Six M6 bolts, each tightened to 6 N·m, clamp a slurry pump's polyurethane casing and cover between two 4 mm steel plates with Ø6.6 holes, and since the soft parts creep, something must carry the clamp past them. Casing and cover are 58 and 12 mm thick when free, should end up squeezed by 0.5 mm in all, and have Ø10.2 holes in line, through which they must also be kept from shifting on each other. The pump works under abrasive water; with six places in each of 200 pumps, that makes 1,200 pieces a year.

A steel tube round each bolt turns a soft joint into a hard one: the nut draws the plates together until they meet the tube's ends, and from then on the bolt stretches against steel.

The length is 58 + 12 − 0.5 = 69.5 mm, so the tube itself sets the squeeze. All six must agree, or one side would be pressed harder; they are therefore faced at both ends against a stop, from stainless 304 tube that stands the water.

The 10 mm outside fits the Ø10.2 holes and so dowels casing and cover together. The 7 mm bore clears the M6 bolt, yet is wider than the plates' Ø6.6 holes, so the whole end bears. At 6 N·m a bolt pulls about 6 / (0.2 × 0.006) = 5,000 N, and over 40 mm² that is 125 MPa, below the yield of 304.

The part in FreeCAD (millimetres):

```python
"""Casing spacer."""

import FreeCAD as App
import Part
from FreeCAD import Vector

CASING_H = 58
SPACER_D, SPACER_WALL = 10, 1.5  # tubes round the casing's bolts take their clamp, and dowel the casing to its cover
COVER_T = 12
CASING_SQUEEZE = 0.5  # casing and cover are drawn free: the nuts squeeze them so far before both steel plates meet the spacers
SPACER_L = CASING_H + COVER_T - CASING_SQUEEZE


def sleeve(bore, outside, low, high):
    """A plain ring about z."""
    base = Vector(0, 0, low)
    return Part.makeCylinder(outside / 2, high - low, base).cut(Part.makeCylinder(bore / 2, high - low, base))


spacer = sleeve(SPACER_D - 2 * SPACER_WALL, SPACER_D, 0, SPACER_L)

result = spacer
Part.show(result)
```
